The top of a small outrunner motor joins its magnet ring to the shaft and drives the propeller. It turns at 21,000 rpm, with 0.35 N m peak torque and 21 N of thrust. 8,000 a year.

Datum: the face on which the propeller sits; depths are below it.
- Shaft: 5.23 mm seat, with an 8 mm shoulder at 4.0 mm depth that must pull up against this part.
- Steel ring: bore 31.4 mm, outside 34 mm, top face at 6.8 mm depth, to run true with the shaft.
- Fourteen magnets, 4.6 mm wide and 1.4 mm thick, stand against the ring's bore with their tops at 8.0 mm depth. They must be evenly spaced.
- The still winding reaches up to 6.4 mm depth, out to 12.8 mm radius, and needs cooling air.
- Its iron core, also still, is 28 mm across, with its top at 8.0 mm depth.
- The propeller's plastic hub, 14.4 mm across, is clamped by a nut and must not slip.

Running true comes first, so the 5.2 mm bore, the propeller seat and the ring's spigot are turned about one axis from 7075 bar. The bore is 0.03 mm under the shaft for a press fit. The spigot is 31.38 mm, which leaves 0.02 mm for glue in the ring.

Windows milled between six spokes let air down to the winding. The spokes are 3 mm wide near the hub and widen toward the rim. At peak torque each carries about 3.6 N at the rim, roughly 7 MPa at its root, so the windows cost no needed strength. The underside clears the winding by 1.2 mm at its outer edge.

Below the spigot a comb 1 mm high has fourteen slots of 4.7 mm. The magnets' ends drop into them, which spaces them without a separate jig. The comb's 29.2 mm bore turns round the still core with a gap of 0.6 mm. Eight grooves, 0.3 mm deep, cross the seat and bite into the plastic hub. Each spoke ends in a chamfered lug with a shallow blind hole.

CAD program (CadQuery, mm):

```python
"""Motor bell. z runs up from the motor's foot; the propeller's seat, from which the brief measures depth, is at z = 26."""

import math
import cadquery as cq

LEAD_IN = 0.3
STATOR_H = 8
STATOR_Z = 10
POLES = 14
MAGNET_W = 4.6
GLUE = 0.02
RING_D = 34
RING_BORE = 31.4
RING_TOP = 19.2
SPOKES, LUG_R, LUG_TOP, RIM_TOP, BELL_BORE, BELL_ROOF = 6, 17.4, 23.2, 20.5, 29.2, 22
SPOKE_ROOT, SPOKE_TIP, BELL_WINDOW_R = (8, 1.5), (19, 2.95), 1.1  # radius, half width
LUG_HOLE_R, LUG_HOLE_D, LUG_HOLE_DEPTH, LUG_CHAMFER = 14.9, 2.5, 1, 0.5
COMB_H, COMB_SLOT = 1, MAGNET_W + 0.1
COMB_Z = STATOR_Z + STATOR_H - COMB_H
SPIGOT_D = RING_BORE - GLUE
SEAT_Z, SEAT_D = 26, 13
SEAT_GROOVES, GROOVE_W, GROOVE_DEPTH, GROOVE_FROM = 8, 1, 0.3, 4  # serration that bites into the propeller's hub
BELL_TOP = [(SEAT_D / 2, SEAT_Z), (SEAT_D / 2, 25), (8, 24.6), (13, LUG_TOP), (LUG_R - LUG_CHAMFER, LUG_TOP), (LUG_R, LUG_TOP - LUG_CHAMFER)]  # radius, z
BELL_UNDER = [(BELL_BORE / 2, RING_TOP), (12.8, 20.8), (7.5, BELL_ROOF)]
SHAFT_SEAT = 5.2


def bell_gap():
    """The room between two spokes, open to the rim."""
    turn = math.radians(360 / SPOKES)
    near = [SPOKE_ROOT, SPOKE_TIP]
    far = [(r * math.cos(turn) + w * math.sin(turn), r * math.sin(turn) - w * math.cos(turn)) for r, w in near]
    return cq.Workplane("XY").polyline(near + far[::-1]).close().extrude(SEAT_Z)


def bell_window():
    rim = cq.Workplane("XY").circle(BELL_BORE / 2 - 0.2).extrude(SEAT_Z)
    return bell_gap().intersect(rim).edges("|Z").fillet(BELL_WINDOW_R)


bell = (
    cq.Workplane("XZ")
    .polyline([
        (SHAFT_SEAT / 2, SEAT_Z), *BELL_TOP, (LUG_R, RIM_TOP), (RING_D / 2, RIM_TOP), (RING_D / 2, RING_TOP), (SPIGOT_D / 2, RING_TOP),
        (SPIGOT_D / 2, COMB_Z), (BELL_BORE / 2, COMB_Z), *BELL_UNDER, (SHAFT_SEAT / 2 + LEAD_IN, BELL_ROOF), (SHAFT_SEAT / 2, BELL_ROOF + LEAD_IN),
    ])
    .close()
    .revolve(360, (0, 0, 0), (0, 1, 0))
)

gap = (
    bell_gap()
    .edges("|Z")
    .filter(lambda e: math.hypot(e.Center().x, e.Center().y) < BELL_BORE / 2)
    .fillet(BELL_WINDOW_R)
    .translate((0, 0, RIM_TOP))
)
window = bell_window()
for k in range(SPOKES):
    bell = bell.cut(gap.rotate((0, 0, 0), (0, 0, 1), k * 360 / SPOKES))
for k in range(SPOKES):
    bell = bell.cut(window.rotate((0, 0, 0), (0, 0, 1), k * 360 / SPOKES))

lug_holes = (
    cq.Workplane("XY", origin=(0, 0, LUG_TOP))
    .polarArray(LUG_HOLE_R, 0, 360, SPOKES)
    .circle(LUG_HOLE_D / 2)
    .extrude(-LUG_HOLE_DEPTH)
)
# a comb that spaces the magnets
comb = (
    cq.Workplane("XY", origin=(0, 0, COMB_Z))
    .polarArray(BELL_BORE / 2, 0, 360, POLES)
    .rect(4, COMB_SLOT)
    .extrude(COMB_H)
)
grooves = (
    cq.Workplane("XY", origin=(0, 0, SEAT_Z))
    .polarArray(GROOVE_FROM + SEAT_D / 4, 0, 360, SEAT_GROOVES)
    .slot2D(SEAT_D / 2 + GROOVE_W, GROOVE_W)
    .extrude(-GROOVE_DEPTH)
)

result = bell.cut(lug_holes).cut(comb).cut(grooves)
```
